- Labware carriers slide rearward over a steel deck, guided by low pins. This part forms the row of stops that ends their travel.
- Datum: table top z = 0; row centre y = 0, rearward positive.
- Table: 3 mm thick, with slots 12.2 mm long in y and 6.2 mm wide, every 25 mm along the row.
- Beneath the table a support rail has a channel 16.4 mm wide and 2 mm deep, from z = -5 to -3. Whatever lies in it is trapped when the table is screwed down.
- Carriers have grooves underneath, 5 mm high and up to 12 mm wide at the rear. Above 5 mm their rear face is solid, and it should stop about 6 mm in front of the row centre.
- A barcode reader passes at y = 22.
- Load: a carrier shoved home with 50 N against one stop.
- Wiped with 70% ethanol.
- The row has 45 positions and each part serves three: 15 per machine, 4,500 a year.

At 4,500 a year a mould pays, and acetal withstands ethanol and knocks. Three pins stand on a common base, 74.6 x 16 x 2 mm, which fills the channel under the table. The table holds it down, so it needs no screws, and neighbouring strips keep a 0.4 mm gap.

The carriers' grooves are 5 mm high, so a pin lower than that would slip inside. These stand 8 mm above the table and meet the solid rear face over 3 mm.

Each pin is 12 x 6 mm at its foot, which leaves 0.1 mm all round in its slot. The long side lies in the direction of the shove. Even at the pin's top, 50 N x 11 mm / 85 mm³ gives about 6.5 MPa, far below what acetal bears.

The pins are hollow from below. Their walls are about 1.6 mm and their tops 2 mm, close to the base's thickness, so they cool evenly and sink little. The pins have 1° of draft inside and out.

The part in FreeCAD (millimetres):

```python
"""Stop strip. Here z = 0 is the table's underside, 3 mm below the brief's datum."""

import math

import FreeCAD as App
import Part
from FreeCAD import Vector

TABLE_T = 3
GRID = 25
STRIP_PINS = 3
PIN_W = 6
PIN_L = 12
height = 8


def tapered_slot(length, width, h, taper):
    """Slot along Y, standing on z = 0 and narrowing upwards."""
    r1 = width / 2
    r2 = r1 - h * math.tan(math.radians(taper))
    y = (length - width) / 2
    profile = Part.makePolygon([
        Vector(-r1, -y, 0),
        Vector(r1, -y, 0),
        Vector(r2, -y, h),
        Vector(-r2, -y, h),
        Vector(-r1, -y, 0),
    ])
    middle = Part.Face(profile).extrude(Vector(0, 2 * y, 0))
    end = Part.makeCone(r1, r2, h, Vector(0, y, 0), Vector(0, 0, 1), 180)
    other_end = end.rotated(Vector(0, 0, 0), Vector(0, 0, 1), 180)
    return middle.multiFuse([end, other_end]).removeSplitter()


# the pins are joined under the table
strip_l = STRIP_PINS * GRID - 0.4
strip = Part.makeBox(strip_l, 16, 2, Vector(-strip_l / 2, -8, -2))

pin = tapered_slot(PIN_L, PIN_W, TABLE_T + height, 1)
hollow = tapered_slot(PIN_L - 3.2, PIN_W - 3.2, TABLE_T + height, 1)
xs = [(i - (STRIP_PINS - 1) / 2) * GRID for i in range(STRIP_PINS)]

strip = strip.multiFuse([pin.translated(Vector(x, 0, 0)) for x in xs]).removeSplitter()
for x in xs:
    strip = strip.cut(hollow.translated(Vector(x, 0, -2)))

result = strip.removeSplitter()
Part.show(result)
```
